A tracked robot raises and lowers its two front track arms together. One cross shaft takes the torque from a gearmotor inside the hull to an arm on each side. Positions are measured along the shaft from the robot's middle.

- Gearmotor: hollow hub, bore 25.02 mm, from 30 to 90 mm on one side only, with two opposite keyways for 8 × 7 mm DIN 6885 keys.
- Bearings: one 6005 (bore 25, 12 wide) each side, from 93 to 105 mm, slid on from the ends.
- Seal sleeves: bore 25.03 mm, from 105 to 149 mm each side.
- Arm hubs: blind bores of 25.03 mm, from 149 to 211 mm each side, each with two 8 mm cross pins at 167 and 197 mm, square to the keyways.
- Torque: 150 Nm in use, 240 Nm at worst, and all of it may go to one arm.
- Side load: up to 1.6 kN at 182 mm.
- Wet and dirty outside the hull.
- 25 a year.

Everything that slides on has a bore of about 25 mm, so the shaft is one plain diameter with no shoulders. It is sawn from 25.4 mm bar of 42CrMo4, 420 mm long, and ground.

Only the two bearing seats are tight, at 25.01 mm. The rest is 24.98 mm, so bearings, sleeves and hubs pass freely until they reach their places. Short tapers at the ends and steps lead them on.

Two opposite key seats, 56 mm long and 4 mm deep, face the gearmotor's hub. Counting two keys as one and a half, 150 Nm presses their flanks with 12,000/(1.5 × 3 × 48) = 56 MPa, and 240 Nm with 89 MPa. Even if only the 17 mm round core between the seats carried the 240 Nm, its shear stress would be 249 MPa, which this steel bears.

The 8 mm pin holes at 167 mm are reamed square to the key seats. Those at 197 mm are drawn finished, but are first only drilled to 7.8 mm, in shaft and hub alike. With the first pin in, the reamer is run through hub and shaft together, so that the second pin fits too.

The part in CadQuery (millimetres):

```python
"""Flipper shaft."""

import cadquery as cq

BOTH = (1, -1)

BEARINGS = {"6201": (12, 32, 10, 18.4), "6205": (25, 52, 15, 33.6), "6005": (25, 47, 12, 32)}  # bore, outside, width, inner ring
KEY_W = 8
KEY_SUNK = 4
TRACK_X = 182
FLIPPER_PINS = (-15, 15)
SHAFT_D, FLIPPER_SHAFT_END = 25, TRACK_X + 28
SHAFT_SEAT, SHAFT_SLIP = SHAFT_D + 0.01, SHAFT_D - 0.02  # k5 under the bearings, g6 in the hubs
FLIPPER_KEY_L, FLIPPER_KEYS = 56, (0, 180)  # two keys, counted as one and a half: 56 MPa on their flanks at 150 Nm, 89 at 240
HULL_IN = 90
WORM_BOX_T = 60

FLIPPER_KEY = WORM_BOX_T / 2 - HULL_IN


def flipper_shaft_profile():
    """Tight only under its two bearings, with a taper at each end and step."""
    start, end = HULL_IN + 3, HULL_IN + 3 + BEARINGS["6005"][2]
    half = [(SHAFT_SLIP, start - 1), (SHAFT_SEAT, start), (SHAFT_SEAT, end), (SHAFT_SLIP, end + 1), (SHAFT_SLIP, FLIPPER_SHAFT_END - 2), (SHAFT_D - 0.55, FLIPPER_SHAFT_END)]
    return [(d, -z) for d, z in half[::-1]] + half


profile = [(0, -FLIPPER_SHAFT_END), *flipper_shaft_profile(), (0, FLIPPER_SHAFT_END)]
shaft = (
    cq.Workplane("XZ")
    .polyline([(d / 2, z) for d, z in profile])
    .close()
    .revolve(360, (0, 0, 0), (0, 1, 0))
)

key_seat = (
    cq.Workplane("YZ", origin=(SHAFT_D / 2 - KEY_SUNK, 0, FLIPPER_KEY))
    .slot2D(FLIPPER_KEY_L, KEY_W, 90)
    .extrude(SHAFT_D)
)
for side in FLIPPER_KEYS:
    shaft = shaft.cut(key_seat.rotate((0, 0, 0), (0, 0, 1), side))

pins = (
    cq.Workplane("XZ")
    .pushPoints([(0, hand * TRACK_X + z) for hand in BOTH for z in FLIPPER_PINS])
    .circle(8 / 2)
    .extrude(SHAFT_D, both=True)
)
shaft = shaft.cut(pins)

result = shaft
```
